- In each stage of a six-stage pump, water leaves the impeller swirling. Seven of these guide it back inward and take out the swirl before the next impeller.
- They stand on edge in a gap 13 mm high, between a guide plate of 54 mm radius below and a chamber floor above. Both are 1 mm stainless sheet, and the vanes must tie them together.
- The floor has an inlet hole of 29 mm radius; the chamber's wall is at 66 mm or more.
- Water arrives nearly along the rim and should leave nearly straight toward the shaft.
- The floor carries 0.145 MPa. Shared by seven, that is 0.145 × π × (67² − 29²)/7 = 240 N a vane.
- Clean water, up to 90 °C.
- 42 in a pump, 252,000 a year.

With a quarter of a million a year, each vane has to be a quick press part: a plain strip, blanked and curved. I use the same 1 mm stainless as the sheets on either side, so that it welds to them and does not corrode.

The strip follows a single arc of about 27 mm radius. That one curve meets both flow directions: 15° off the tangent at the outer end, where the swirling water comes in, and 80° at the inner end, where it should run almost straight to the shaft. The vane starts at 62 mm radius, inside the chamber's wall, and ends at 30 mm, just short of the inlet hole.

At 13 mm high it fills the gap, so between plate and floor no water slips over its edge. It also ties floor and plate together, so that they bend as one deep section. The 240 N then shears it with only 240/(13 × 1) = 18 MPa.

CAD program (OpenSCAD, mm):

```openscad
// Return vane. The origin is the centre of its arc, level with its lower edge; the shaft's axis lies at x = -36.7, y = 0.

$fn = 192;

SHEET = 1;
VANE_H = 13;
VANE = [30, 80, 62, 15];  // inner radius and angle, outer radius and angle

// A piece of a ring, between two radii and two angles.
module sector(inner, outer, start, end, height) {
    rotate([0, 0, start])
        rotate_extrude(angle = end - start)
            translate([inner, 0])
                square([outer - inner, height]);
}

// The one arc that meets both radii at their blade angles: its radius and its two ends.
function vane_arc(inner, inner_angle, outer, outer_angle) =
    let (
        lean_in = inner * cos(inner_angle),
        lean_out = outer * cos(outer_angle),
        radius = (pow(outer, 2) - pow(inner, 2)) / (2 * (lean_out - lean_in)),
        centre = sqrt(pow(outer, 2) + pow(radius, 2) - 2 * radius * lean_out),
        ends = [for (r = [outer, inner])
            acos((pow(r, 2) - pow(centre, 2) - pow(radius, 2)) / (2 * centre * radius))]
    )
    [radius, ends[0], ends[1]];

arc = vane_arc(VANE[0], VANE[1], VANE[2], VANE[3]);
radius = arc[0];
start = arc[1];
end = arc[2];

sector(radius - SHEET / 2, radius + SHEET / 2, start, end, VANE_H);
```
